- Guards the fan inlet inside a cell culture chamber from fingers and vessels, while air still reaches it.
- Datum: centre of the inlet, a 52 mm hole in the front of an upright duct of 1 mm sheet.
- The duct has four upright slots, 2 mm wide and 15 mm high, 41.5 mm left and right of centre. Their lower ends lie 11 mm below and 21 mm above centre.
- Behind the duct's front face, the impeller begins 9 mm back. A knurled nut stands 0.8 mm out of the inlet.
- A tray at the top level reaches to 43 mm below centre. The chamber roof is 58 mm above centre.
- Comes off and goes back by hand, without tools, towards the front.
- Carries only its own weight, and an occasional knock from a vessel.
- 37 °C, at least 90 % humidity; 121 °C steam when cleaned.
- Yearly need: 3,000.

Tool-free removal and free air flow shape this part. It is a shallow box of 1 mm stainless 304, laser cut, bent and polished: the material stands steam, and four straight bends need no special tool.

- **Hooks.** Each side ends in two hooks, 14 mm high, with a 1.4 mm notch for the 1 mm duct sheet. The cover goes in about 5 mm high and drops, and its weight keeps it there. The hooks end 4 mm short of the impeller.
- **Size.** It is 84 mm wide, so that its sides meet the slots, and 78 mm high. The lower edge lies 38 mm below centre, clear of the top tray.
- **Air.** The face stands 18 mm off the duct, and the bottom is open by 6 mm: 82 x 6 = 492 mm². Four side slots of 24 x 6 mm add about 545 mm², and seven more in the face about 954 mm². Together that is 1,991 mm², nearly the inlet's 2,124 mm².
- **Face, top and lip.** The closed top keeps falling things out from above, and the slots in face and sides are half as wide as a 12 mm test finger. Without a lip, the gap at the bottom would be 17 mm, 5 mm more than that finger, and the inlet begins only 12 mm above it, with the impeller 9 mm behind. So the lower edge has a lip bent in towards the duct, 12 mm deep, which leaves a gap of 6 mm. The cover is still to be tested with a finger.

The model, in build123d:

```python
"""Fan cover. The inlet's centre, on the duct's front face, lies at x = 0, y = 327, z = 478; z points up and y to the rear."""

from build123d import *

SHEET = 1
CHAMBER_DEPTH = 363
FAN = (0, 478)
DUCT_FACE = 327
FAN_COVER_WIDTH, FAN_COVER_DEPTH, FAN_COVER_Z = 84, 18, (440, 518)
HOOKS, HOOK_HEIGHT, HOOK_DROP = (462, 494), 14, 5


def rearward(x, y, z):
    """Faces the rear, with its y upward."""
    return Plane((x, y, z), x_dir=(-1, 0, 0), z_dir=(0, 1, 0))


def pairs(middles, pitch):
    return [middle + side * pitch / 2 for middle in middles for side in (-1, 1)]


CUT = Mode.SUBTRACT
UP = (Align.CENTER, Align.CENTER, Align.MIN)


def block(xs, ys, zs, mode=Mode.ADD):
    with Locations((sum(xs) / 2, sum(ys) / 2, sum(zs) / 2)):
        Box(*[abs(b - a) for a, b in (xs, ys, zs)], mode=mode)


def strip(plane, t, length, *path):
    """Sheet whose middle follows a path, bent at an inside radius of one thickness."""
    with BuildSketch(plane, mode=Mode.PRIVATE) as section:
        with BuildLine():
            FilletPolyline(*path, radius=1.5 * t)
        trace(line_width=t)
    extrude(section.sketch, length, dir=plane.z_dir)


def panel(plane, width, height, t, **flanges):
    """A sheet by its outside sizes. right, high, left, low: that edge's flange, as its depth (negative: bent
    the other way), or as depth and how far it is cut back at its lower and its upper end."""
    with Locations(plane):
        Box(width, height, t, align=UP)
    edges, root = ["right", "high", "left", "low"], 2.5 * t
    for k, name in enumerate(edges):
        if name not in flanges:
            continue
        reach, half = (width / 2, height / 2) if k % 2 == 0 else (height / 2, width / 2)
        depth, *trims = flanges[name] if isinstance(flanges[name], tuple) else (flanges[name], 0, 0)
        first, last = [max(trim, root * (edges[(k + turn) % 4] in flanges)) for trim, turn in zip(trims[::1 if k in (0, 3) else -1], (-1, 1))]
        edge = plane.location * Rot(0, 0, 90 * k) * Pos(reach, 0, 0)
        with Locations(edge * Pos(-root / 2, (first - last) / 2, 0)):
            Box(root, 2 * half - first - last + 2 * root, t, align=UP, mode=CUT)
        strip(Plane(edge * Pos(0, half - last, 0) * Rot(90, 0, 0)), t, 2 * half - first - last,
              (-root, t / 2), (-t / 2, t / 2), (-t / 2, depth if depth > 0 else depth + t))


low, high = FAN_COVER_Z
face, xs = DUCT_FACE - FAN_COVER_DEPTH, (-FAN_COVER_WIDTH, FAN_COVER_WIDTH)
with BuildPart() as cover:
    sides = FAN_COVER_DEPTH + 5
    panel(rearward(0, face, (low + high) / 2), FAN_COVER_WIDTH, high - low, SHEET,
          left=sides, right=sides, high=FAN_COVER_DEPTH - 1, low=FAN_COVER_DEPTH - 6)  # the lip below leaves no room for a finger
    for zs in ((low, HOOKS[0]), (HOOKS[0] + HOOK_HEIGHT, HOOKS[1]), (HOOKS[1] + HOOK_HEIGHT, high)):
        block(xs, (DUCT_FACE - 0.2, CHAMBER_DEPTH), zs, CUT)
    for z in HOOKS:
        block(xs, (DUCT_FACE - 0.2, DUCT_FACE + SHEET + 0.2), (z, z + HOOK_DROP), CUT)
    with BuildSketch(Plane.YZ):
        with Locations(*[(face + 10, z) for z in pairs([FAN[1]], 32)]):
            SlotOverall(24, 6, rotation=90)
    extrude(amount=FAN_COVER_WIDTH, both=True, mode=CUT)
    with BuildSketch(Plane.XZ.offset(-face)):  # slots in the face make up the air that the lip takes
        with Locations(FAN), GridLocations(10, 0, 7, 1):
            SlotOverall(24, 6, rotation=90)
    extrude(amount=-SHEET, mode=CUT)

result = cover.part
```
